- Electrical screen over the input amplifier of an optical meter, which reads currents of 0.09 nA and less beside mains wiring and a processor.
- Datum: the board's surface, z = 0, and the middle of the amplifier's field.
- Field to cover: 26 x 20 mm, with parts up to 2.5 mm high.
- A screened cable, 1.6 mm thick, comes in along the board at the middle of one long side and ends inside.
- The screen joins the board's ground all round and stays on for life.
- Room: 32 x 26 mm on the board, 4 mm high.
- 20,000 a year.

Hum couples into a 0.09 nA input through any gap, so I want a closed metal lid with its rim soldered to ground. Tinned steel, 0.2 mm thick, solders well and folds easily. Drawing a box needs a deep-draw tool; a cross-shaped blank with four sides folded down on a multi-slide doesn't.

The lid measures 28 x 22 mm outside and 3 mm high, which leaves 2.8 mm of height inside for the 2.5 mm parts. The folds have a 0.3 mm inner radius. Each side stops 1 mm short of the corners, so that the folds don't tear or collide. These small open corners are the price of folding. A notch 2.4 mm wide and 1.8 mm high lets the cable through with little to spare.

CAD program (CadQuery, mm):

```python
"""Shield. Two crossed channels; the rim is z = 0."""

import cadquery as cq

WALL = 2
SHIELD = (28, 22, 3)
SHIELD_T = 0.2
SHIELD_R = 0.3
SHIELD_NOTCH = 1
CABLE_NOTCH = (2.4, 1.8)

shield = cq.Workplane("XY")
for plane, along, span, width in (("XZ", "|Y", SHIELD[0], SHIELD[1]), ("YZ", "|X", SHIELD[1], SHIELD[0])):
    outer = (
        cq.Workplane(plane)
        .center(0, SHIELD[2] / 2)
        .rect(span, SHIELD[2])
        .extrude(width / 2 - SHIELD_NOTCH, both=True)
        .edges(f"{along} and >Z")
        .fillet(SHIELD_R + SHIELD_T)
    )
    inner = (
        cq.Workplane(plane)
        .center(0, (SHIELD[2] - SHIELD_T) / 2)
        .rect(span - 2 * SHIELD_T, SHIELD[2] - SHIELD_T)
        .extrude(width / 2 - SHIELD_NOTCH, both=True)
        .edges(f"{along} and >Z")
        .fillet(SHIELD_R)
    )
    shield = shield.union(outer.cut(inner))

cable_notch = cq.Workplane("XY", origin=(0, SHIELD[1] / 2, 0)).box(CABLE_NOTCH[0], WALL, 2 * CABLE_NOTCH[1])

result = shield.cut(cable_notch)
```
